Near its top, a tall clear cup tube in a vending kiosk is steadied by an 8 mm plastic ring, which needs a support on a painted steel post. Measured from the post's front face and its inner edge, the ring's two M4 screws stand upright 24 mm in front of the face, 7 and 25 mm inwards of the edge; the post is 25 mm wide, and the ring's underside sets the support's top. When someone presses cups into the tube the ring passes on about 40 N rearwards, along a line through the tube's axis 90 mm inwards of the edge, and 200 supports are needed a year.

The ring's screws lie beside the post, not in front of it, so the support has to reach sideways. A small angle, 59 mm long with legs of 40 mm, overlaps the post by 21 mm and carries both screws on its free part.

Sheet of 4 mm is chosen for the threads. It gives M4 more than five turns, so the ring can be fixed from above without nuts. Strength is no issue: 40 N at 90 mm gives 3.6 N m, and in the plane of the flat leg that makes about 3,600/(4 × 40²/6) = 3.4 MPa.

The upright leg lies flat on the post's face and is welded there. Hot-rolled mild steel S235 suits that, and is coated together with the post; cold-rolled DC01 is normally sold only up to 3 mm. The angle is laser-cut, bent once and tapped.

The model, in CadQuery:

```python
"""Ring bracket.

It is drawn at its place across the kiosk: the post's front face is at y = -100 and its inner edge at x = 450.
Inwards is -X, forwards is -Y, and the support's top lies at z = 0.
"""

import cadquery as cq

WIDTH = 960
HALF = WIDTH / 2
TUBE = 30
INSIDE = HALF - TUBE
BAY_Y = -100  # the post's front face
MID_POST_W = 25
TUBE_RING_SCREWS = [(x, -124) for x in (425, 443)]
RING_BRACKET_T = 4
BEND_RADIUS = 5  # inside the fold

x0, x1 = 412, INSIDE + MID_POST_W - 4
middle = (x0 + x1) / 2

bracket = (
    cq.Workplane("YZ", origin=(x0, 0, 0))
    .polyline([
        (BAY_Y - 40, 0),
        (BAY_Y, 0),
        (BAY_Y, -40),
        (BAY_Y - RING_BRACKET_T, -40),
        (BAY_Y - RING_BRACKET_T, -RING_BRACKET_T),
        (BAY_Y - 40, -RING_BRACKET_T),
    ])
    .close()
    .extrude(x1 - x0)
    .edges(cq.selectors.NearestToPointSelector((middle, BAY_Y - RING_BRACKET_T, -RING_BRACKET_T)))
    .fillet(BEND_RADIUS)
    .edges(cq.selectors.NearestToPointSelector((middle, BAY_Y, 0)))
    .fillet(BEND_RADIUS + RING_BRACKET_T)
)

screw_holes = cq.Workplane("XY").pushPoints(TUBE_RING_SCREWS).circle(4 / 2).extrude(-RING_BRACKET_T)

result = bracket.cut(screw_holes)
```
